In a two-finger gripper only one gear has a motor. This one is turned by it, the opposite way, and swings the second finger on a crank.

Requirements:
- Turns on a fixed 5 mm brass bush, and carries the finger on another at 48 mm. Both leave 6.3 mm of height between a nylon washer and a steel one.
- Driving gear at 41 mm centres: hub radius 16 mm, three teeth 8 mm wide with tips at 24.5 mm radius, standing 67.5, 112.5 and 157.5 degrees from its own crank. The cranks mirror each other.
- Over the travel the line of centres lies 89 to 158 degrees from the crank.
- Up to 44 N on a tooth when the motor stalls.
- The driving gear is wooden and gets only wax: friction in the mesh should be kept low.
- Quantity: 10 a year, used indoors by pupils.

Teeth go where the driver has gaps: at 45, 90, 135 and 180 degrees from the crank. Four give each of the driver's three teeth a neighbour on both sides.

Waxed wood rubs hardest when teeth meet early, before the line of centres. So I relieve these: 7.4 mm wide against the driver's 8, a tighter flank radius of 7 mm, and tips at 24 mm radius. They are then met late. The cost is some backlash. At 44 N the root of a tooth sees 6 x 44 x 8 / (6 x 7.4²), about 6 MPa, which birch plywood carries.

The 6 mm thickness leaves 0.3 mm of end play. Both pivot holes are reamed to 5.05 mm and lightly chamfered. They are cut in the same set-up as the teeth on the router, so hub and teeth stay concentric. Root corners and rounded outline edges suit the cutter and the pupils' hands.

The model, in CadQuery:

```python
"""Follower gear."""

from math import asin, cos, hypot, radians, sin, sqrt
import cadquery as cq

PLY = 6
EDGE_R = 1  # every outline is rounded on both faces
INSIDE_R = 2  # inside corners leave room for a 3 mm router cutter
LEAD_IN = 0.3
CRANK_L, BAR_W, BAR_R = 48, 10, 4
PIVOT_HOLE = 5.05
TEETH, HUB_R, TOOTH_TIP_R, ROOT_R = 8, 16, 2, 3
FOLLOWER_TOOTH = (7.4, 19, 7, 24)  # relieved, so that it is met late, near the line of centres
TOOTH_STEP = 360 / TEETH
FOLLOWER_TEETH = [-(k + 1) * TOOTH_STEP for k in range(4)]


def gear_tooth(width, shoulder, flank_r, tip):
    """A tooth along +x, its tip rounded."""
    side = width / 2
    crown = side - flank_r + sqrt(flank_r**2 - (tip - shoulder) ** 2)
    half = asin((tip - shoulder) / flank_r) / 2
    mid_x = shoulder + flank_r * sin(half)
    mid_y = side - flank_r + flank_r * cos(half)
    return (
        cq.Workplane("XY")
        .moveTo(HUB_R / 2, -side)
        .lineTo(shoulder, -side)
        .threePointArc((mid_x, -mid_y), (tip, -crown))
        .lineTo(tip, crown)
        .threePointArc((mid_x, mid_y), (shoulder, side))
        .lineTo(HUB_R / 2, side)
        .close()
        .extrude(PLY)
        .edges("|Z and >X")
        .fillet(TOOTH_TIP_R)
    )


def gear_blank(angles, tooth):
    """A hub with its crank along +x and a tooth at each of the angles."""
    crank = (
        cq.Workplane("XY")
        .center(CRANK_L / 2, 0)
        .rect(CRANK_L + BAR_W, BAR_W)
        .extrude(PLY)
        .edges("|Z")
        .fillet(BAR_R)
    )
    blank = cq.Workplane("XY").circle(HUB_R).extrude(PLY).union(crank)
    for angle in angles:
        blank = blank.union(tooth.rotate((0, 0, 0), (0, 0, 1), angle))

    def is_root(e):
        return abs(hypot(e.Center().x, e.Center().y) - HUB_R) < 0.01

    def is_beside_crank(e):
        return e.Center().x > HUB_R * cos(radians(TOOTH_STEP))

    return (
        blank.edges("|Z")
        .filter(lambda e: is_root(e) and not is_beside_crank(e))
        .fillet(ROOT_R)
        .edges("|Z")
        .filter(lambda e: is_root(e) and is_beside_crank(e))
        .fillet(INSIDE_R)
        .faces("|Z")
        .edges()
        .fillet(EDGE_R)
    )


blank = gear_blank(FOLLOWER_TEETH, gear_tooth(*FOLLOWER_TOOTH))
gear = (
    blank.faces(">Z")
    .workplane(origin=(0, 0, 0))
    .pushPoints([(0, 0), (CRANK_L, 0)])
    .hole(PIVOT_HOLE)
    .edges("%CIRCLE")
    .filter(lambda e: abs(e.radius() - PIVOT_HOLE / 2) < 0.01)
    .chamfer(LEAD_IN)
)

result = gear
```
